Each hinge of a small robot's plastic track turns on a pin that must not creep out in use, yet must come out with hand tools when a link is replaced. Measured from the link's inner edge, the link has 1.25 mm bores at 0 to 4.2, 28.6 to 34.3 and 39.5 to 42.7 mm, the last held between 1.20 and 1.29 mm, and the next link turns on the pin with 1.4 mm eyes at 4.4 to 8 and 34.5 to 39.3 mm. The pin goes in from the outer edge, may not stand out at either side, carries up to 13 N across its axis on indoor floors, and is needed 288,000 times a year.

A headed pin would stand out, and a pin tight along its whole length would be hard to push through. This one is plain 1.2 mm wire that slides through the bores and grips only at its outer end. There a rolled knurl, 3 mm long and 1.35 mm across, is 0.10 mm tight in a 1.25 mm bore, and still 0.06 mm tight in the largest. About 60 N should move it, an estimate to be tested.

Stainless 304 wire needs no plating. Shearing and pointing take one blow, which suits the quantity, and the knurl is rolled afterwards. The 0.3 mm point finds the bores, and a short lead-in starts the knurl.

At 42.5 mm the pin is 0.2 mm shorter than the bar. In shear, 13 N on 1.13 mm² is 12 MPa.

The part in build123d (millimetres):

```python
"""Track pin."""

from build123d import *

PIN_D = 1.2
PIN_LENGTH = 42.5
PIN_KNURL, KNURL_D = 3, 1.35  # only its knurled end is tight, in the outer bore: about 60 N to push in or out
BREAK, MOUTH = 0.3, 0.2  # chamfer of both ends, and length of the knurl's lead-in


def pin_profile():
    """Pointed at z = 0; the knurl, at the outer end, has a lead-in."""
    r, knurl, start = PIN_D / 2, KNURL_D / 2, PIN_LENGTH - PIN_KNURL
    return [(0, 0), (r - BREAK, 0), (r, BREAK), (r, start), (knurl, start + MOUTH), (knurl, PIN_LENGTH - BREAK), (knurl - BREAK, PIN_LENGTH), (0, PIN_LENGTH)]


with BuildPart() as pin:
    with BuildSketch(Plane.XZ):
        Polygon(*pin_profile(), align=None)
    revolve(axis=Axis.Z)

result = pin.part
```
